Each of the robot's three turning lamp drums has two UV-C tubes, and at each end of them something must carry the two lamp holders. That makes 1,800 a year, the same part at top and bottom.

Datum: the drum's axis, at the face the holders stand on; y is positive toward the mirror. The holders are 30 across and 11.8 high, centred at x ±22, y −12. Each has an M4 thread 11 to one side in x, and a wire spout of 4.3, 9 long, 11 to the other.

The mirror's face is flat at y 7 out to x ±40, then slopes forward to about x ±73, y −12. Behind it the drum's body is thick enough for tapping screws of 2.9 at x ±14, 16 behind the holder face. Nothing may pass y −29.

Hands push the tubes into the holders sideways, toward the mirror, and twist them, with about 20 N. Strong UV-C, some mist.

This part sits in full UV-C light, which ages plastics, and whatever it absorbs is lost to the room. Polished aluminium stands the light and reflects it, so the shelf is 1.5 mm 5052-H32, laser cut, bent once and polished.

The leg, 72 wide and 24 long, lies flat on the mirror and is screwed through it into the body at x ±14. The bend ends at y 4, and the holders' rims reach y 3, so they stand on flat metal.

A 20 N push at the tubes runs toward the mirror, at most 12 mm above the shelf and so 28 mm from the leg's screws. Even if the screws alone held the leg, that is 0.56 N m on a section of 72 × 1.5 less two holes of 3.4, or 23 N/mm². 5052-H32 yields at about 190.

The plan follows the mirror's slopes with a gap of about 1 mm and ends at y −28, just outside the holders. Each holder gets two equal holes of 4.5, one for its screw and one for its spout. The shape is symmetrical, so one part serves both ends.

The model, in FreeCAD:

```python
"""Lamp shelf."""

import FreeCAD as App
import Part
from FreeCAD import Vector

FAR = 600  # longer than any cut has to reach
CLEAR = {2.2: 2.6, 3: 3.4, 4: 4.5, 5: 5.5, 6: 6.6, 8: 9}  # clearance holes by thread
BAY_Z = 690


def pair(x, y=0): return [(-x, y), (x, y)]


FLAP_END_Y = -29
MIRROR_T = 1
MIRROR_LINE = [(-73, -11.5), (-40, 8), (40, 8), (73, -11.5)]  # its back
TUBE_L = 437.4
TUBE_PLAY = 1  # between a tube and its upper holder
HOLDER_H = 11.8
HOLDER_X = 11
HOLDER_SPAN = round(TUBE_L + TUBE_PLAY + 2 * HOLDER_H)  # between the faces that carry a tube's two holders
FLAP_TUBES = pair(22, -12)
SHELF_T, SHELF_Z = 1.5, BAY_Z - HOLDER_SPAN / 2  # the face under the lower holders
SHELF_SCREWS = pair(14, SHELF_Z - 16)


def prism(points, direction):
    """The closed polygon through points, extruded along direction."""
    return Part.Face(Part.makePolygon(points + points[:1])).extrude(direction)


def outline(corners, thickness):
    """A plate below z = 0 through corners (x, y) or (x, y, rounding)."""
    plate = prism([Vector(c[0], c[1], 0) for c in corners], Vector(0, 0, -thickness))
    for x, y, r in (c for c in corners if len(c) > 2):
        middle = Vector(x, y, -thickness / 2)
        plate = plate.makeFillet(r, [e for e in plate.Edges if e.CenterOfMass.distanceToPoint(middle) < 1e-4])
    return plate


def mirrored(corners):
    """The whole of an outline of which corners are the right half."""
    right = [c for c in corners if c[0]]
    return right + [(-c[0], *c[1:]) for c in reversed(right)]


def bore(shape, places, d, direction):
    """Holes of diameter d at places, right through along direction."""
    return shape.cut([Part.makeCylinder(d / 2, 2 * FAR, p - direction * FAR, direction) for p in places])


SHELF_BACK = MIRROR_LINE[1][1] - MIRROR_T


def make_lamp_shelf():
    """The holders stand on z = 0; its leg is screwed through the mirror into the flap's body."""
    inside = SHELF_BACK - SHELF_T
    section = [(SHELF_BACK, -24), (SHELF_BACK, 0), (-10, 0), (-10, -SHELF_T), (inside, -SHELF_T), (inside, -24)]
    leg = prism([Vector(-36, y, z) for y, z in section], Vector(72, 0, 0))
    # the bend, outside and inside
    for y, z, r in [(SHELF_BACK, 0, 2 * SHELF_T), (inside, -SHELF_T, SHELF_T)]:
        middle = Vector(0, y, z)
        leg = leg.makeFillet(r, [e for e in leg.Edges if e.CenterOfMass.distanceToPoint(middle) < 1e-4])

    plate = outline(mirrored([(46, 2), (70, -12, 4), (64, FLAP_END_Y + 1, 4)]), SHELF_T)
    shelf = leg.fuse(plate).removeSplitter()
    shelf = bore(shelf, [Vector(x + dx, y, 0) for x, y in FLAP_TUBES for dx in (-HOLDER_X, HOLDER_X)],
                 CLEAR[4], Vector(0, 0, 1))
    shelf = bore(shelf, [Vector(x, 0, z - SHELF_Z) for x, z in SHELF_SCREWS], CLEAR[3], Vector(0, 1, 0))
    return shelf


result = make_lamp_shelf()
Part.show(result)
```
